In our air-cushion pipette a coil spring holds the piston's seal on its seat. The seal's PTFE flange is soft, so something must stand between the two and spread the force. That is this part.

Heights are from the flange's upper face. The flange is 12.8 mm across and 1 mm thick, round a polished 9.5 mm piston that slides up and down through the stack. All of it sits in a counterbore at least 13.4 mm across, and must be free to shift 0.3 mm sideways with the piston. The spring's upper seat is at 10.7 mm. The spring is 12.8 mm outside, of 1 mm wire, 21 mm long when free, with a rate of 1.33 N/mm, and solid at 6 mm.

The piston drags on the seal with an estimated 6 N, and we want at least twice that on the flange. The place is dry, at 4 to 40 °C, and is not autoclaved. Quantity: 10,000 a year.

A plain flat ring does this job. It is injection moulded in acetal, which is stiff enough to spread a coil's load and slippery enough to shift sideways with the seal.

The ring is 1.8 mm thick, which leaves the spring 8.9 mm. The force is then (21 - 8.9) x 1.33 = 16 N, against the 12 N asked for. A ring 4.7 mm thick would press the coils solid.

The outside is 12.8 mm, the same as flange and spring, and leaves the 0.3 mm a side that the stack needs to follow the piston. The bore is 10.2 mm, 0.35 mm a side clear of the piston, to keep the ring off the polished surface. Between these diameters it bears on 47 mm² of PTFE, so the pressure is 16 / 47 = 0.34 MPa.

The mould splits at the spring's face and is gated there, which leaves the face on the seal flat and unmarked.

The model, in build123d:

```python
"""Seal retainer. Spreads the spring's force over the seal's soft flange."""

from build123d import *

GLAND_D = 13.4
SEAL_FLANGE_D = GLAND_D - 0.6  # 0.3 a side, so that seal and retainer can follow the piston
RETAINER_T = 1.8
CHAMBER_D = 10.2


def turned(*outline):
    """A round piece about z, from its (radius, z) outline."""
    with BuildPart() as part:
        with BuildSketch(Plane.XZ):
            Polygon(*outline, align=None)
        revolve(axis=Axis.Z)
    return part.part


outer = SEAL_FLANGE_D
bore = CHAMBER_D
length = RETAINER_T

result = turned((bore / 2, 0), (outer / 2, 0), (outer / 2, length), (bore / 2, length))
```
